In a robot's shoulder, a servo turns the arm's shaft through a coupling. One part must hold servo and bearing housing in line, under a steel plate. Datum: the shoulder's axis, depths inward from the housing's seat.

- Housing: flange 64 mm, spigot 42 mm across and 6 mm long, three 4.5 mm holes on a 54 mm circle.
- Servo: its face lies at depth 40 and is 40 mm wide. Pilot 14 mm across, 2 mm high. M4 threads, 7 mm deep, lie 14 mm to each side, 10 mm above and 30 mm below the axis.
- Coupling between them: 30 mm across at its middle disc, 26 mm at its hubs, one of which runs beside the heads of the upper servo screws. A screw with an 11.2 mm head is driven level, from behind, at depth 13.7. An M5 set screw goes in from below at depth 30.5.
- Steel plate: 8 mm thick, 36 mm above the axis, with two 5.5 mm holes at depth 20, 48 mm apart. Its outer edge lies at about depth 7.
- A pull at the hand tips the part with 39 N m.
- Used on both sides of the robot; 300 a year.

Alignment decides this one. If servo and housing sat on separate brackets, their errors would add up in the coupling. In a single aluminium block, 40 x 65 x 80 mm, both seats are cut in one set-up from the outer face. The inner face is then milled parallel to it.

A 42.1 mm bore, 35 mm deep, seats the housing and gives the coupling room. It leaves a 5 mm floor for the servo. The upper servo screws fit inside the bore; the lower two get 8 mm wells.

Two M5 threads in the top hold the block. The plate ends 13 mm outside them, so 39 N m pulls about 1,500 N on each, which M5 carries easily. The threads are 14 mm deep.

The 12 mm hole for the cross screw runs right through, so the same block serves left and right. A 6 mm hole from below reaches the set screw.

The model, in OpenSCAD:

```openscad
// Shoulder bracket. A block with two faced cheeks and two seats bored in line: the servo's in the inner cheek, the bearing housing's in the outer one.
//
// The origin lies on the shoulder's axis, 60 mm outward from the housing's seat; x points outward and z up.

$fn = 96;

SHOULDER_Z = 1148;
CLEAR_M4 = 4.5;  // ISO 273 medium
PITCH = [[4, 0.7], [5, 0.8]];
MAST_TOP_Z = 1184;
// the block's two faced cheeks, its width, and its depth under the axis
CHEEK_OUT = 60;
CHEEK_IN = 100;
CHEEK_W = 65;
CHEEK_DROP = 44;
CHEEK_FLOOR = 5;
CHEEK_THREAD = 14;
CROSS_ACCESS_D = 12;
SET_ACCESS_D = 6;
SERVO_SCREW_ROOM = 8;
CHEEK_SCREWS = [for (s = [1, -1]) [-(CHEEK_OUT + CHEEK_IN) / 2, s * 24]];
SERVO_SCREWS = [for (x = [-10, 30], s = [1, -1]) [x, s * 14]];
SERVO_PILOT_D = 14;
HOUSING_D = 42;
HOUSING_PCD = 54;
COUPLING_SET_SCREW = 90.5;
CROSS_SCREW = 73.7;  // the cross screw points straight back while the arm hangs
FAR = 600;
eps = 0.01;

function circle_of(d, count, first = 0) =
    [for (k = [0 : count - 1]) d / 2 * [cos(first + 360 * k / count), sin(first + 360 * k / count)]];

CENTRE = [[0, 0]];
CHEEK_TOP = MAST_TOP_Z - SHOULDER_Z;
CHEEK_DEPTH = CHEEK_IN - CHEEK_OUT;

// Holes along z: through all, or so deep below z = 0.
module holes(d, points, depth = 0) {
    for (p = points)
        translate(p)
            if (depth > 0)
                translate([0, 0, -depth]) cylinder(d = d, h = depth + eps);
            else
                cylinder(d = d, h = 2 * FAR, center = true);
}

module blind_threads(d, points, depth) {
    holes(d, points, depth);
    holes(d - lookup(d, PITCH), points, depth + 3);
}

// The outer cheek's frame: x points down and z outward.
module outer_cheek() {
    translate([-CHEEK_OUT, 0, 0]) rotate([0, 90, 0]) children();
}

module bracket() {
    difference() {
        translate([-CHEEK_IN, -CHEEK_W / 2, -CHEEK_DROP])
            cube([CHEEK_DEPTH, CHEEK_W, CHEEK_DROP + CHEEK_TOP]);

        outer_cheek() {
            holes(HOUSING_D + 0.1, CENTRE, CHEEK_DEPTH - CHEEK_FLOOR);
            holes(SERVO_SCREW_ROOM, [SERVO_SCREWS[2], SERVO_SCREWS[3]], CHEEK_DEPTH - CHEEK_FLOOR);
            holes(SERVO_PILOT_D + 0.1, CENTRE);
            holes(CLEAR_M4, SERVO_SCREWS);
            blind_threads(4, circle_of(HOUSING_PCD, 3), CHEEK_THREAD);
        }

        translate([0, 0, CHEEK_TOP])
            blind_threads(5, CHEEK_SCREWS, CHEEK_THREAD);

        // cross screw access
        translate([-CROSS_SCREW, CHEEK_W / 2, 0]) rotate([-90, 0, 0])
            holes(CROSS_ACCESS_D, CENTRE);

        // set screw access, from below
        translate([-COUPLING_SET_SCREW, 0, -CHEEK_DROP]) rotate([180, 0, 0])
            holes(SET_ACCESS_D, CENTRE, CHEEK_DROP);
    }
}

bracket();
```
